This piece gives a massage chair's face rest a fixed toothed face to lock against, at each end of a cross tube. The tube's bore is 16.4 mm square with 1 mm corner radii. Measured from the tube's end, the teeth must mesh in a plane 5 mm outside it, with a ring of 48 radial V teeth, 27 to 36 mm in diameter. A round nose of 11.7 mm on the moving side enters 8 mm past that plane and turns there, and an M6 rod runs through along the axis. The joint is clamped with about 1,000 N and must hold 14 Nm without play. It works indoors, near skin oil. Two go into each chair, so 6,000 are made a year.

The disc must not turn in the tube, so it has a square tip and needs no fastener. It is injection moulded in PA6-GF30, which forms the 48 teeth in the tool at no extra cost per piece.

The tip is 16.5 mm square, a 0.1 mm press fit. Only its first 6 mm is parallel and tight. The remaining 12 mm tapers slightly and ends in a 0.6 mm chamfer, so the disc starts straight and goes in without shaving.

A 12 mm bore gives the 11.7 mm nose a running fit and lets the rod pass. It leaves about 2.2 mm of wall at the tight land, where 14 Nm causes about 14,000 / (2 x 204 x 2.2) = 16 MPa of shear. The flange, 36.6 mm across and 4.25 mm thick behind the teeth, seats on the tube's end. It carries the clamping force and sets the 5 mm.

The part in FreeCAD (millimetres):

```python
"""Lock disc. The origin is in the pitch plane, and z points out of the hub."""

from math import radians, tan
import FreeCAD as App
import Part
from FreeCAD import Vector

HUB_WALL = 2
CORNER = 3
PLAY = 0.3
HUB_SEAT = 16.4
TIP_L = 18
TIP_LAND = 6
TIP_TIGHT = 0.1
DISC_D, DISC_T, DISC_BORE = 36, 5, 12
TEETH, TEETH_BORE, TOOTH_ROOT, TOOTH_TOP, TEETH_BASE = 48, 27, 0.65, 0.4, 0.75  # heights from the pitch plane
DRAFT = 1

ORIGIN, Z = Vector(0, 0, 0), Vector(0, 0, 1)


def face_teeth():
    """A ring of radial V teeth about the pitch plane z = 0; it meshes with its like, half a tooth round."""

    def section(r):
        half, deep = r * tan(radians(180 / TEETH)), TOOTH_ROOT * r / (DISC_D / 2)
        points = [
            Vector(r, 0, -deep),
            Vector(r, 0.97 * half, 0.94 * deep),
            Vector(r, -0.97 * half, 0.94 * deep),
        ]
        return Part.makePolygon(points + points[:1])

    inner, outer = TEETH_BORE / 2 - 1, DISC_D / 2 + 1
    groove = Part.makeLoft([section(inner), section(outer)], True, True)
    grooves = [groove.rotated(ORIGIN, Z, i * 360 / TEETH) for i in range(TEETH)]

    base, height = Vector(0, 0, -2 * TOOTH_ROOT), 2 * TOOTH_ROOT + TOOTH_TOP
    ring = Part.makeCylinder(DISC_D / 2, height, base).cut(
        Part.makeCylinder(TEETH_BORE / 2, height, base)
    )
    return ring.cut(grooves)


def tapered_key(side, corner, z_top, z_end, draft):
    """A square key with round corners that narrows from z_top down to z_end."""
    height = z_top - z_end
    narrowing = height * tan(radians(draft))
    top, end = side / 2, side / 2 - narrowing
    flat = side / 2 - corner  # half the flat of each side

    points = [
        Vector(-top, -flat, z_top),
        Vector(top, -flat, z_top),
        Vector(end, -flat, z_end),
        Vector(-end, -flat, z_end),
    ]
    bar = Part.Face(Part.makePolygon(points + points[:1])).extrude(Vector(0, 2 * flat, 0))
    round_corner = Part.makeCone(
        corner - narrowing, corner, height, Vector(flat, flat, z_end), Z, 90
    )
    corners = [round_corner.rotated(ORIGIN, Z, angle) for angle in (0, 90, 180, 270)]
    return bar.multiFuse([bar.rotated(ORIGIN, Z, 90)] + corners).removeSplitter().Solids[0]


key = HUB_SEAT + TIP_TIGHT
key_corner = CORNER - HUB_WALL
land_end = -DISC_T - TIP_LAND
tip_end = -DISC_T - TIP_L

land = Part.makeBox(key, key, TIP_LAND, Vector(-key / 2, -key / 2, land_end))
land = land.makeFillet(key_corner, [e for e in land.Edges if e.BoundBox.ZLength > 1])

lead = tapered_key(key, key_corner, land_end, tip_end, DRAFT / 2)
lead = lead.makeChamfer(0.6, [e for e in lead.Edges if e.BoundBox.ZMax < tip_end + 0.1])
tip = land.fuse(lead)

bore_l = DISC_T + TIP_L
bore = Part.makeCone(
    DISC_BORE / 2 + bore_l * tan(radians(DRAFT / 2)),
    DISC_BORE / 2,
    bore_l,
    Vector(0, 0, -TEETH_BASE - bore_l),
)

disc_r = DISC_D / 2 + PLAY
disc_h = DISC_T - TEETH_BASE
disc = Part.makeCone(disc_r - disc_h * tan(radians(DRAFT)), disc_r, disc_h, Vector(0, 0, -DISC_T))
disc = disc.fuse(tip).cut(bore).fuse(face_teeth())

result = disc
Part.show(result)
```
